Two infrared sensors let a small robot follow a line. This part carries them through the body's floor, from flush to 10 mm lower. Datum: the height screw's axis, level with the sensors' faces when raised.
- Sensors 10.2 × 5.8 × 7 mm at ±13 mm, with 15 mm legs soldered into a board above. No daylight may reach them from the side.
- Sleeves in the body: slots 13.6 × 9.2 mm. Their tops, 6 mm up, stop the downward travel; beyond ±18 mm they rise to 18.
- An M3 screw moves the part, against a spring 6 mm across that stands on the floor, 2 mm up, and presses with up to 3.8 N.
- Board screws at ±11.5 mm, 12 behind; four socket pins between them stick out below the board.
- Servo cases, 33.6 mm apart, begin 8.9 mm behind; they warm the space.
- 150 a year.

Black PETG stops infrared and stands the servos' warmth. The part is a deck with two hoods, printed deck down so that the hoods grow upward with smooth sliding faces.

Each hood is 13.1 × 8.7 mm, which leaves 0.25 mm a side in its sleeve and 1.2 mm of wall round the sensor's opening. The deck's underside lies at 16 mm, so it lands on the 6 mm sleeve tops after exactly 10 mm. It is 4 mm thick to take a metal insert for the height screw, as a thread cut in plastic would wear. The board then lies at 20 mm, within reach of the sensors' legs.

The deck is 35 mm wide between the raised sleeve ends, and narrows to 30 from 8 mm behind the screw, to pass between the servos. A cup under it centres the spring. Bosses 6 mm long hold the board's screws, and a slot clears the socket's pins.

The part in CadQuery (millimetres):

```python
"""Sensor carriage. Deck with two hoods that slide through the floor and keep daylight from the line sensors; z = 0 is their mouths"""

import cadquery as cq

PLAY = 0.25  # a side, between a print and what slides into it
LEAD_IN = 0.4  # chamfer round the outside of each hood's mouth
SMALL_PILOT = 1.6
INSERT_D, INSERT_L = 4, 4  # heat-set insert M3
POST_D, POST_H = 5.5, 5  # bosses for the board's screws; each is POST_H + 1 long
XH_PITCH = 2.5
LINE_X = 13
LINE_TRAVEL = 10  # from flush with the underside to 4 above the ground
OPTIC_L = 10.2
OPTIC_W = 5.8
HOOD_WALL = 1.2
HOOD_L, HOOD_W = OPTIC_L + 2 * (PLAY + HOOD_WALL), OPTIC_W + 2 * (PLAY + HOOD_WALL)
GUIDE_STOP = 6
DECK_Z, DECK_T = GUIDE_STOP + LINE_TRAVEL, INSERT_L
DECK_TOP = DECK_Z + DECK_T
LINE_BOARD_W = 35
LINE_BOARD_L = 20
LINE_BOARD_R = 1.5
LINE_BOARD_Y = (LINE_BOARD_L - HOOD_W) / 2
LINE_TAIL_W, LINE_TAIL_Y, LINE_TAIL_R = 30, 8, 1  # deck and board narrow to a tail that passes between the servos
LINE_BOARD_SOCKET = (0, 12)
LINE_BOARD_HOLES = [(-11.5, 12), (11.5, 12)]
SPRING_D = 6
SEAT_D, SEAT_H = 8.6, 1.5  # a cup round each end of the spring


def pilot(places, d, depth=None):
    """A hole for a tapping screw at each place in force, with a lead-in."""
    return places.cskHole(d, d + 0.6, 90, depth)


def deck_outline():
    """Plan of the carriage's deck and of the line sensor board that lies on it."""
    front, back = LINE_BOARD_Y - LINE_BOARD_L / 2, LINE_BOARD_Y + LINE_BOARD_L / 2
    board, tail = LINE_BOARD_W / 2, LINE_TAIL_W / 2
    return (
        cq.Sketch()
        .polygon([
            (-board, front),
            (board, front),
            (board, LINE_TAIL_Y),
            (tail, LINE_TAIL_Y),
            (tail, back),
            (-tail, back),
            (-tail, LINE_TAIL_Y),
            (-board, LINE_TAIL_Y),
            (-board, front),
        ])
        .vertices("<Y or >Y")
        .fillet(LINE_BOARD_R)
        .reset()
        .vertices(cq.selectors.BoxSelector(
            (-LINE_BOARD_W, LINE_TAIL_Y - 0.1, -1), (LINE_BOARD_W, LINE_TAIL_Y + 0.1, 1)
        ))
        .fillet(LINE_TAIL_R)
        .reset()
    )


hoods = (
    cq.Workplane("XY")
    .rarray(2 * LINE_X, 1, 2, 1)
    .rect(HOOD_L, HOOD_W)
    .extrude(DECK_TOP)
    .faces("<Z")
    .edges()
    .chamfer(LEAD_IN)
)
deck = cq.Workplane("XY", origin=(0, 0, DECK_Z)).placeSketch(deck_outline()).extrude(DECK_T)
optics = (
    cq.Workplane("XY")
    .rarray(2 * LINE_X, 1, 2, 1)
    .rect(OPTIC_L + 2 * PLAY, OPTIC_W + 2 * PLAY)
    .extrude(DECK_TOP)
)
rim_x, rim_y = LINE_X + OPTIC_L / 2 + 2 * PLAY, OPTIC_W / 2 + 2 * PLAY
carriage = (
    deck.union(hoods)
    .cut(optics)
    .faces(">Z")
    .edges(cq.selectors.BoxSelector((-rim_x, -rim_y, DECK_TOP - 0.1), (rim_x, rim_y, DECK_TOP + 0.1)))
    .chamfer(PLAY)
)

# cup of the spring, and the seat of the height screw's insert
cup = (
    cq.Workplane("XY", origin=(0, 0, DECK_Z))
    .circle(SEAT_D / 2)
    .circle(SPRING_D / 2 + PLAY)
    .extrude(-SEAT_H)
)
carriage = carriage.union(cup).faces(">Z").workplane(origin=(0, 0, DECK_TOP)).hole(INSERT_D)

# bosses for the board's screws, and room for its socket's pins
bosses = (
    cq.Workplane("XY", origin=(0, 0, DECK_TOP))
    .pushPoints(LINE_BOARD_HOLES)
    .circle(POST_D / 2)
    .extrude(-(POST_H + 1))
)
carriage = carriage.union(bosses)
carriage = pilot(
    carriage.faces(">Z").workplane(origin=(0, 0, DECK_TOP)).pushPoints(LINE_BOARD_HOLES),
    SMALL_PILOT,
)
socket = (
    cq.Workplane("XY", origin=(*LINE_BOARD_SOCKET, DECK_Z))
    .slot2D(3 * XH_PITCH + 3, 3)
    .extrude(DECK_T)
)
carriage = carriage.cut(socket)

result = carriage
```
